A prosthetic hand locks into its forearm socket with twenty 3.5 mm balls. This ring holds them out, or lets them sink. Datum: the plug's flange face and axis.

- Turns on a 22 mm stem, inside bores of 28.52 and 28.8 mm; a nut face stands 9.2 mm from the flange.
- Locked ball centres: 7.4 mm from the flange, radius 16 mm, at 9°, 27° and so on. Turning the ring 9° must let them sink 0.4 mm or more.
- A fixed radial pin, 2.5 mm, at 217.5° and 2.05 mm from the flange, reaches in to radius 12.6 mm and limits that turn.
- An axial 2 mm pin at radius 13.1 mm reaches 1.4 mm past the flange. It is sprung, and backs off 0.6 mm to pass the fixed 2.5 mm pin. In the ring it travels freely from -105° to 231°, then drives the ring.
- A 2 mm spring, 7.4 mm long, returns the ring against a fixed 2 mm radial pin at 17°, 3.4 mm from the flange.
- Load: 45 N along the axis per ball, up to about 220 N on one, and about 1.7 times as much inward.
- 400 a year.

Twenty balls press on narrow lands, so the ring is turned from tempered 42CrMo4, and its lands are hardened and ground. It is 28.4 mm outside with a 22.12 mm bore, which leaves 3.1 mm of wall.

Twenty flutes, 0.5 mm deep, start at 0° and repeat every 18°. The balls therefore rest midway between them, and 9° of turn brings a flute under each. With 0.05 mm of play the balls sink 0.55 mm.

A rebate 1.45 mm deep in the flange end gives the axial pin its free way. What is left of the rim is a lug about 3.4 mm wide, which the pin meets from either side. A deeper notch straddles the fixed 2.5 mm pin, and its two cheeks stop the ring 9° apart. The spring lies in a window 2.4 mm wide through the wall; one end of the window pushes on the spring, whose other end rests on the 2 mm pin.

The part in FreeCAD (millimetres):

```python
"""Cam ring. X is the plug's axis, with the flange face at x = 27.6 and the nut beyond it; angles run from Y toward Z."""

import math
import FreeCAD as App
import Part
from FreeCAD import Vector

FIT = 0.05  # play between machined faces
RUNNING = 0.03  # play of a pin in a reamed bore
LEAD_IN = 0.3
PLUG_FLANGE = 27.6
STEM_D = 22
NUT_X = 36.8
INDEX_END = 32.8
INDEX_TEETH = 24
BALLS = 20
CAM_D, CAM_PLAY, FLUTE_D, FLUTE_DEPTH, RELEASE = 28.4, 0.12, 4, 0.5, 180 / BALLS
TURN_RANGE, TURN_CAUGHT = (-165, 180), 150
DOG_R = 13.1
DOG_TURN = 60
DOG_D = 2
DOG_END = 29
DOG_LIFT = 0.6
CATCH_D = 2.5
CATCH_R = 12.6
CATCH_TURN = DOG_TURN + TURN_CAUGHT + 180 / INDEX_TEETH
CAM_PIN_X = 31
CAM_WINDOW = (4.4, 2.4)


def polar(r, angle, centre=(0, 0)):
    return centre[0] + r * math.cos(math.radians(angle)), centre[1] + r * math.sin(math.radians(angle))


def turned(point, angle):
    return polar(math.hypot(*point), math.degrees(math.atan2(point[1], point[0])) + angle)


def prism(curves, way):
    """Extrudes the face inside a closed chain of curves."""
    return Part.Face(Part.Wire([c.toShape() for c in curves])).extrude(way)


X = Vector(1, 0, 0)
INDEX_FACE = PLUG_FLANGE + FIT
CATCH_X = DOG_END - DOG_LIFT + CATCH_D / 2
CAM_END, FLUTE_X, REBATE_X, CAM_NOTCH_X = NUT_X - FIT, INDEX_END + 0.1, DOG_END + 0.1, CATCH_X + CATCH_D / 2 + 0.1
LUG_TURNS = (DOG_TURN + TURN_RANGE[0], DOG_TURN + TURN_RANGE[1] - RELEASE)  # where the dog pin meets the cam ring's lug

r, inner, width = CAM_D / 2, (STEM_D + CAM_PLAY) / 2, DOG_D + 0.1

profile = [
    (INDEX_FACE, inner + LEAD_IN),
    (INDEX_FACE, r),
    (CAM_END - LEAD_IN, r),
    (CAM_END, r - LEAD_IN),
    (CAM_END, inner),
    (INDEX_FACE + LEAD_IN, inner),
]
points = [Vector(x, y, 0) for x, y in profile]
ring = Part.Face(Part.makePolygon(points + points[:1])).revolve(Vector(0, 0, 0), X, 360)

# the dog pin's free way; what is left is the lug that it meets
first, last = LUG_TURNS
floor_first, floor_mid, floor_last = [Vector(INDEX_FACE, *polar(DOG_R - width / 2, a)) for a in (first, DOG_TURN, last)]
bend_first = Vector(INDEX_FACE, *turned(polar(width / 2, -135, (DOG_R, 0)), first))
bend_last = Vector(INDEX_FACE, *turned(polar(width / 2, 135, (DOG_R, 0)), last))
side_first = Vector(INDEX_FACE, *turned((DOG_R, -width / 2), first))
side_last = Vector(INDEX_FACE, *turned((DOG_R, width / 2), last))
rim_first = Vector(INDEX_FACE, *turned((r + 2, -width / 2), first))
rim_mid = Vector(INDEX_FACE, *polar(r + 2, DOG_TURN))
rim_last = Vector(INDEX_FACE, *turned((r + 2, width / 2), last))
free_way = prism([
    Part.Arc(floor_first, floor_mid, floor_last),
    Part.Arc(floor_last, bend_last, side_last),
    Part.LineSegment(side_last, rim_last),
    Part.Arc(rim_last, rim_mid, rim_first),
    Part.LineSegment(rim_first, side_first),
    Part.Arc(side_first, bend_first, floor_first),
], X * (REBATE_X - INDEX_FACE))
ring = ring.cut(free_way)

flute = Part.makeCylinder(FLUTE_D / 2, CAM_END - FLUTE_X, Vector(FLUTE_X, r - FLUTE_DEPTH + FLUTE_D / 2, 0), X)
for k in range(BALLS):
    ring = ring.cut(flute.rotated(Vector(0, 0, 0), X, 360 * k / BALLS))

z, half = CAM_WINDOW[0], CAM_WINDOW[1] / 2
low, high = CAM_PIN_X - half, CAM_PIN_X + half
window = prism([
    Part.LineSegment(Vector(low, 0, -z), Vector(low, 0, z)),
    Part.Arc(Vector(low, 0, z), Vector(CAM_PIN_X, 0, z + half), Vector(high, 0, z)),
    Part.LineSegment(Vector(high, 0, z), Vector(high, 0, -z)),
    Part.Arc(Vector(high, 0, -z), Vector(CAM_PIN_X, 0, -z - half), Vector(low, 0, -z)),
], Vector(0, r + 1, 0))
ring = ring.cut(window)

# the ring swings between its cheeks on the catch pin
cheek = CATCH_D / 2 + RUNNING
corners = [
    turned((r + 1, cheek), CATCH_TURN),
    turned((CATCH_R - 0.4, cheek), CATCH_TURN),
    turned((CATCH_R - 0.4, -cheek), CATCH_TURN - RELEASE),
    turned((r + 1, -cheek), CATCH_TURN - RELEASE),
]
points = [Vector(INDEX_FACE, *p) for p in corners]
notch = Part.Face(Part.makePolygon(points + points[:1])).extrude(X * (CAM_NOTCH_X - INDEX_FACE))
inner_edges = [e for e in notch.Edges if e.BoundBox.XLength > 1 and math.hypot(e.CenterOfMass.y, e.CenterOfMass.z) < r]
notch = notch.makeFillet(0.8, inner_edges)
ring = ring.cut(notch)

result = ring.removeSplitter()
Part.show(result)
```
